Please design the handle by which a small drawing compass is twirled between thumb and forefinger. It sits on the crown of a ring spring made of 0.76 mm strip, 8 mm wide, with an outside radius of 8.2 mm. Take the top of the crown as datum, z upward. The strip has an oblong hole there, 2.4 mm along the strip and 2 mm across it. The handle must fill this hole and stay fixed for good, without play.

The hand presses down with up to 10 N. The worst turning load is 2 N of drag on a point 49 mm from the centre, or about 100 N mm. There is 6 mm of free height under the strip, and 30 mm above it in the case. Hands may be damp. We need 50,000 a year.

The handle has to grip well in two fingers and pass its torque into a thin strip. I turn it from C260 brass, which is ductile enough to rivet, and nickel plate it against damp hands.

The grip is 5 mm in diameter and 16 mm long, with 26 straight knurl grooves at 0.6 mm pitch. Below it a cove of 2 mm radius, cut with a round-nosed tool, leads to a cone that narrows to a 3 mm foot.

The stem goes through the strip and is riveted to a 3 mm dome, 1.3 mm high, which overlaps the hole by 0.5 mm on its long sides. Riveting swells the stem to fill the oblong hole and beds the foot on the strip's curve. Both resist turning. The oblong is only 0.4 mm longer than it is wide, so the 100 N mm is to be tested.

The part in CadQuery (millimetres):

```python
"""Handle. As riveted: foot and dome are bedded on the spring, and the stem fills its hole."""

import math

import cadquery as cq

KNURL_DEPTH = 0.2  # straight knurls, DIN 82 RAA
BOW_D = 16.4
BOW_T = 0.76
BOW_W = 8
BOW_R = BOW_D / 2 - BOW_T
RIVET_W, RIVET_L = 2, 2.4  # oblong hole that keys the riveted stem
FOOT_D, RIDGE_D, RIDGE_Z, NECK_R = 3, 4.2, 2, 2
GRIP_D, GRIP_Z, HANDLE_L, GRIP_EDGE, GRIP_TEETH = 5, 4, 20, 0.5, 26
DOME_H = 1.3


def knurl_grooves(d, teeth, z0, z1):
    groove = (
        cq.Workplane("XY")
        .polyline([(-KNURL_DEPTH, 0), (0, -KNURL_DEPTH), (0, KNURL_DEPTH)])
        .close()
        .extrude(z1 - z0)
        .val()
    )
    return (
        cq.Workplane("XY", origin=(0, 0, z0))
        .polarArray(d / 2, 0, 360, teeth)
        .eachpoint(lambda loc: groove.moved(loc))
    )


def make_bow_spring():
    """The ring of the spring, with its rivet hole at the top."""
    hole = cq.Workplane("XY").slot2D(RIVET_L, RIVET_W).extrude(BOW_D)
    return (
        cq.Workplane("XZ")
        .circle(BOW_D / 2)
        .circle(BOW_R)
        .extrude(BOW_W / 2, both=True)
        .cut(hole)
    )


def handle_grip():
    """The handle above the spring."""
    r = GRIP_D / 2
    half_neck = (GRIP_Z - RIDGE_Z) / 2
    waist = RIDGE_D / 2 - (NECK_R - math.sqrt(NECK_R**2 - half_neck**2))
    grip = (
        cq.Workplane("XZ")
        .lineTo(FOOT_D / 2, 0)
        .lineTo(RIDGE_D / 2, RIDGE_Z)
        .threePointArc((waist, RIDGE_Z + half_neck), (RIDGE_D / 2, GRIP_Z))
        .lineTo(r, GRIP_Z + GRIP_EDGE)
        .lineTo(r, HANDLE_L - GRIP_EDGE)
        .lineTo(r - GRIP_EDGE, HANDLE_L)
        .lineTo(0, HANDLE_L)
        .close()
        .revolve(360, (0, 0, 0), (0, 1, 0))
    )
    return grip.cut(knurl_grooves(GRIP_D, GRIP_TEETH, GRIP_Z, HANDLE_L))


dome_r = ((FOOT_D / 2) ** 2 + DOME_H**2) / (2 * DOME_H)
half_angle = math.atan2(DOME_H, FOOT_D / 2)
dome_mid = (
    dome_r * math.sin(half_angle),
    -BOW_T - DOME_H + dome_r * (1 - math.cos(half_angle)),
)

handle = (
    cq.Workplane("XZ")
    .moveTo(0, -BOW_T - DOME_H)
    .threePointArc(dome_mid, (FOOT_D / 2, -BOW_T))
    .lineTo(FOOT_D / 2, 0)
    .lineTo(0, 0)
    .close()
    .revolve(360, (0, 0, 0), (0, 1, 0))
    .cut(make_bow_spring().translate((0, 0, -BOW_D / 2)))
    .union(handle_grip())
)

result = handle
```
